Two rollers on the carriage of a take-out robot turn a toothed belt aside toward its drive pulley, running on the belt's smooth back; 600 are made a year. The belt is 20 mm wide, drawn to 500 N, wraps about 116° of the roller at up to 1.24 m/s, and its cords may not bend backwards round less than 80 mm. At its peak the drive adds up to 910 N to the tension on one side. The roller turns on two sealed ball bearings, 12 × 28 × 8 mm, whose outer faces stand 22 mm apart on a fixed axle. From the belt's mid-height there is 13.5 mm of room above and 14 mm below, and up to 96 mm of diameter fits between the pulley and the ball carriages on the traverse rail.

The belt's cords set the diameter: 90 mm keeps clear of their 80 mm limit and still fits beside the pulley. At 1.24 m/s that is only about 260 rpm.

At rest the belt presses on the roller with 2 × 500 × sin 58° = 850 N, and at the drive's peak with at most 2 × 1,410 × sin 58° = 2,400 N, shared by the two bearings. That is 1.2 kN on each, about half its static rating of 2.36 kN. I turn the roller from 6061 bar. It rides on the carriage, so low weight helps, and the smooth back of the belt wears it little once it is anodised.

The running face is 22 mm wide for the 20 mm belt, between flanges 1.5 mm high and 1.5 mm thick. That makes the roller 25 mm tall, 12.5 either side of the belt's middle, so it clears both neighbours. The bearing seats are bored 0.02 mm under 28 for a press fit and masked from the anodising. A 6 mm shoulder of 25 mm bore between them sets the 22 mm over the bearings. Chamfers of 0.5 mm lead the bearings in.

CAD program (FreeCAD, mm):

```python
"""Idler."""

import FreeCAD as App
import Part
from FreeCAD import Vector

EDGE = 0.5  # lead-in chamfers
PRESS = 0.02  # the bearing seats are this much under size
IDLER_D = 90
IDLER_FLANGE = 93
IDLER_H = 25
IDLER_SEAT = 22
BEARING = (12, 28, 8)  # 6001
BEARING_SPAN = 22


def turned(profile):
    """A turned piece from its half section: (diameter, z) round the outline."""
    points = [Vector(d / 2, 0, z) for d, z in profile]
    face = Part.Face(Part.makePolygon(points + points[:1]))
    return face.revolve(Vector(0, 0, 0), Vector(0, 0, 1), 360)


IDLER_BORE = BEARING[1] - PRESS

end, seat, floor = IDLER_H / 2, IDLER_SEAT / 2, BEARING_SPAN / 2 - BEARING[2]
half = [
    (IDLER_D, seat),
    (IDLER_FLANGE, seat),
    (IDLER_FLANGE, end),
    (IDLER_BORE + 2 * EDGE, end),
    (IDLER_BORE, end - EDGE),
    (IDLER_BORE, floor),
    (BEARING[1] - 3, floor),
]

result = turned(half + [(d, -z) for d, z in half[::-1]])
Part.show(result)
```
